On the rear of a robot's base a rubber buffer, 52 × 56 × 13 mm, has to be held up facing the waist axis, as a guard and not as a rated end stop. Measured from the front one of two M8 threads in a flat pad, which lie 25 mm apart from front to rear, the buffer's M6 screw enters horizontally 69 mm behind and 126 mm above the pad; turning parts pass close in front, so from 70 mm above the pad the bracket must stay at least 60 mm behind that thread, and cables pass overhead, so it may rise 190 mm at most. It should bear a 500 N push on the buffer in an indoor hall, and 300 are needed a year.

The buffer stands high and behind its screws, so the bracket is a hook: a foot on the pad, a sloping neck and an upright. I cut the whole profile by plasma from 40 mm S235 plate. That gives the width in one piece, with no weld at the neck, where the bending is greatest. The holes are then drilled in a jig, the edges tumbled and the bracket painted.

The foot is a ledge 14 mm thick with two 9 mm holes, open above for the screw heads. The neck just behind it is the thinnest loaded place, about 13 mm. A push of 500 N acts 119 mm above it: 59.5 N m on 40 × 13² / 6 = 1,127 mm³ gives 53 MPa, well under the 225 MPa at which S235 yields in this thickness.

The upright's front face lies 69 mm behind the front screw and takes an M6 thread 14 mm deep. The bracket stands 170 mm high, including a small nib on top.

The model, in CadQuery:

```python
"""Bumper bracket. x runs back from the waist axis and y up from the floor, so the front M8 thread opens in the pad at x = 243, y = 194; the plate's thickness runs along z from 0."""

import math
import cadquery as cq

PITCH = {3: 0.5, 4: 0.7, 5: 0.8, 6: 1, 8: 1.25, 10: 1.5, 12: 1.75, 16: 2, 20: 2.5}
CLEAR = {3: 3.4, 4: 4.5, 5: 5.5, 6: 6.6, 8: 9, 10: 11, 12: 13.5, 16: 18.5}
BOX_TOP = 192
BRACKET_SCREWS = [cq.Vector(x, -107, BOX_TOP + 2) for x in (243, 268)]
BRACKET_OUTLINE = [(231, 194), (284, 194, 10), (322, 224, 20), (343, 258, 30), (342, 346, 5), (334, 348), (333, 364, 5), (321, 364, 5), (320, 350), (312, 350), (312, 266, 30), (292, 228, 20), (281, 208, 4), (231, 208)]
BRACKET_THICK, BRACKET_BUMPER = 40, cq.Vector(312, -107, 320)


def outline(corners):
    """A closed wire through corners (u, v), rounded where one is given as (u, v, radius); the first corner is sharp."""
    spots = [cq.Vector(c[0], c[1]) for c in corners]
    profile = cq.Workplane("XY").moveTo(spots[0].x, spots[0].y)
    for k in range(1, len(corners)):
        corner, spot = corners[k], spots[k]
        if len(corner) == 2:
            profile = profile.lineTo(spot.x, spot.y)
            continue
        back = (spots[k - 1] - spot).normalized()
        on = (spots[(k + 1) % len(spots)] - spot).normalized()
        half = back.getAngle(on) / 2
        leg = corner[2] / math.tan(half)
        start, end = spot + back * leg, spot + on * leg
        middle = spot + (back + on).normalized() * (corner[2] * (1 / math.sin(half) - 1))
        profile = profile.lineTo(start.x, start.y).threePointArc((middle.x, middle.y), (end.x, end.y))
    return profile.close()


def thread(spot, d, depth):
    """A tapped hole, drilled two pitches deeper than its thread."""
    r, core, drilled = d / 2, (d - PITCH[d]) / 2, depth + 2 * PITCH[d]
    return (
        cq.Workplane("XY", origin=spot)
        .polyline([(-1, 0), (-1, r), (depth, r), (depth, core), (drilled, core), (drilled + 0.6 * core, 0)])
        .close()
        .revolve(360, (0, 0), (1, 0))
    )


bracket = outline(BRACKET_OUTLINE).extrude(BRACKET_THICK)

# screw holes
bracket = (
    bracket.copyWorkplane(cq.Workplane("XZ", origin=(0, BOX_TOP + 2, BRACKET_THICK / 2)))
    .pushPoints([(spot.x, 0) for spot in BRACKET_SCREWS])
    .hole(CLEAR[8], 15)
)

# bumper thread
bracket = bracket.cut(thread((BRACKET_BUMPER.x, BRACKET_BUMPER.z, BRACKET_THICK / 2), 6, 14))

result = bracket
```
